Tensioning a robot's rubber track means pushing its idler slide forward along the hull's side. This part stands on the hull behind the slide and holds the M8 screw that does the pushing. Measured from the idler's axle in its normal place, the slide ends 86 mm to the rear and must be free to move 6 mm further back. The screw acts on the axle's level, 12 mm off the hull. The hull plate has two M6 threads 100 mm behind the axle, 15 mm above and below that level, and the track's edge runs 29 mm off the hull. If the slide's clamping bolts slip, the screw takes 3.4 kN. Mud and water reach it; make 100 a year.

A plain milled block of 6061-T6 does this. It is 16 mm long in the direction of the push, which puts its front face 92 mm behind the axle, just where the slide needs its last 6 mm. The M8 thread runs through all 16 mm, two diameters, and leaves the rear face free for a lock nut.

The push acts 12 mm above the hull and tries to tip the block over its heel, 8 mm from the screws: 3.4 x 12 / 8 = 5.1 kN, or 2.6 kN for each M6. The two screws stand either side of the jack screw and pass through the full height of 22 mm; their 6 mm heads then end 1 mm inside the track's edge. A width of 46 mm gives both holes metal all round.

The part in build123d (millimetres):

```python
"""Jack block. z = 0 lies on the hull, x runs to the rear; x = 0 is 100 mm behind the idler's axle, y = 0 on its level."""

from build123d import *

CLEAR = {2.5: 2.9, 3: 3.4, 4: 4.5, 5: 5.5, 6: 6.6, 8: 9, 10: 11}
COUNTERBORE = {3: 6.5, 4: 8, 5: 10, 6: 11, 8: 15, 10: 18}
THREAD_DEPTH = {3: 9, 4: 12, 5: 14, 6: 17, 8: 22, 10: 26}
X = Vector(1, 0, 0)
Z = Vector(0, 0, 1)
SIDES = (1, -1)
CUT = Mode.SUBTRACT


def outline(plane, points):
    """A closed sketch through (u, v) corners; (u, v, r) is a rounded one."""
    with BuildSketch() as sketch:
        Polygon(*[p[:2] for p in points], align=None)
        for u, v, r in (p for p in points if len(p) > 2 and p[2]):
            fillet(sketch.vertices().sort_by_distance((u, v, 0))[0], r)
    return plane * sketch.sketch


def oblong(u0, u1, v0, v1, r=0):
    return [(u0, v0, r), (u1, v0, r), (u1, v1, r), (u0, v1, r)]


def bosses(spots, way, d, length, mode=Mode.ADD):
    with Locations(*[Plane(Vector(p), z_dir=way).location for p in spots]):
        Cylinder(d / 2, length, align=(Align.CENTER, Align.CENTER, Align.MIN), mode=mode)


def holes(spots, way, d, depth):
    bosses(spots, way, d, depth, CUT)


def tapped(spots, way, size, depth=None):
    holes(spots, way, size, depth or THREAD_DEPTH[size])


def screw_holes(spots, way, size, depth, sunk=0):
    holes(spots, way, CLEAR[size], depth)
    if sunk:
        holes(spots, way, COUNTERBORE[size], sunk)


JACK_T = 16
JACK_HEIGHT = 22
JACK_BOLT = 12
JACK_SCREWS = [(0, s * 15) for s in SIDES]

with BuildPart() as part:
    extrude(outline(Plane.XY, oblong(-JACK_T / 2, JACK_T / 2, -23, 23, 2)), JACK_HEIGHT, Z)
    screw_holes([(*p, 0) for p in JACK_SCREWS], Z, 6, JACK_HEIGHT)
    tapped([(-JACK_T / 2, 0, JACK_BOLT)], X, 8, JACK_T)

result = part.part
```
